Design the fixed half of a centrifuge lid's right-hand hinge, 4,000 a year. It sits under a plastic deck. Datum: the pivot's centre, in the middle of the lid arm; x to the right, y to the rear, z up; mm.

- The pivot is an M4 screw along x. The arm is 2.5 thick, with a 0.8 friction washer on its left side, against which the leaf bears.
- Two deck bosses end at z −12, at x −16, y −22 and −9, for 3.5 tapping screws from below.
- An M4 screw through the case's rear wall, at x −16, z −27, must pull on this part and so hold the deck. The wall's inner face is at y 5.6 there.
- The deck's underside is at z 9. Below z −18 there is room only to x −25.
- Beside the arm, a deck rib at x −5 to −3 reaches back to y −15 and down to z −4.
- When someone forces the open lid, the pivot is pushed down with about 150 N.
- Splashes and ethanol reach it.

Three faces at right angles, wet surroundings and a modest volume suit a folded blank: 2 mm stainless steel 304, laser cut.

A flat flange lies against the bosses, with 3.8 mm holes for the two screws. An upright web rises from it beside the arm. Its face stands at x −2.05, where the friction washer bears, and it has a 4.1 mm eye for the pivot.

At the rear a 14 mm wide lug turns down, about 0.1 mm from the case's wall. Its M4 thread takes the rear screw, so the same part that carries the hinge also ties the deck to the case. In 2 mm of sheet the thread has nearly three turns.

The weak point is the forced lid. The 150 N acts in the middle of the arm, 16 mm to the side of the screws, and bends the flange. I estimate that yielding starts at about this load, so there is no reserve; it is to be tested.

CAD program (build123d, mm):

```python
"""Right hinge leaf."""

from build123d import *

ARM_T = 2.5
EYE_D = 4.1
EYE_R = 5
TAB_HOLE_D = 3.8
WASHER_T = 0.8
LEAF_T, LEAF_Z, LEAF_X, LEAF_Y, LEAF_HOLES = 2, -12, -16, (-28, -15, 0.5), (-22, -9)
LUG_W, LUG_Y, LUG_Z = 14, 5.5, -27  # the leaf's lug takes a deck screw
LEAF_FACE = -ARM_T / 2 - WASHER_T


def outline(*corners):
    """A polygon; a third number rounds its corner."""
    with BuildSketch() as sketch:
        Polygon(*[c[:2] for c in corners], align=None)
        for x, y, *radius in corners:
            if radius:
                fillet(sketch.vertices().sort_by_distance((x, y, 0))[0], radius[0])
    return sketch.sketch


def leaf_web(bottom):
    """The leaf's upright from the side, down to height bottom."""
    _, front, rear = LEAF_Y
    return outline((front, bottom), (rear, bottom), (rear, LEAF_Z + 4), (EYE_R, -3, 2), (EYE_R, EYE_R, 4), (-4, EYE_R, 4), (front, LEAF_Z + 6))


t, under, inner = LEAF_T, LEAF_Z - LEAF_T, LEAF_X - LUG_W / 2
front, web, rear = LEAF_Y
with BuildPart() as leaf:
    with Locations((inner, front, under)):
        Box(LEAF_FACE - 2 * t - inner, rear - front, t, align=Align.MIN)
    extrude(Plane.YZ.offset(LEAF_FACE - t) * leaf_web(LEAF_Z + t), t, dir=(1, 0, 0))
    bend = outline((inner, under), (LEAF_FACE, under, 2 * t - 0.01), (LEAF_FACE, LEAF_Z + t), (LEAF_FACE - t, LEAF_Z + t), (LEAF_FACE - t, LEAF_Z, t - 0.01), (inner, LEAF_Z))
    extrude(Plane.XZ.offset(-web) * bend, rear - web, dir=(0, 1, 0))
    lug = outline((rear, LEAF_Z), (LUG_Y, LEAF_Z, 2 * t), (LUG_Y, LUG_Z - LUG_W / 2), (LUG_Y - t, LUG_Z - LUG_W / 2), (LUG_Y - t, under, t), (rear, under))
    extrude(Plane.YZ.offset(inner) * lug, LUG_W, dir=(1, 0, 0))
    with Locations([(LEAF_X, y, LEAF_Z) for y in LEAF_HOLES]):
        Hole(TAB_HOLE_D / 2, t)
    with Locations((LEAF_X, LUG_Y, LUG_Z)):
        Cylinder(2, 2 * t, rotation=(90, 0, 0), mode=Mode.SUBTRACT)
    with Locations((LEAF_FACE, 0)):
        Cylinder(EYE_D / 2, 2 * t, rotation=(0, 90, 0), mode=Mode.SUBTRACT)

result = leaf.part
```
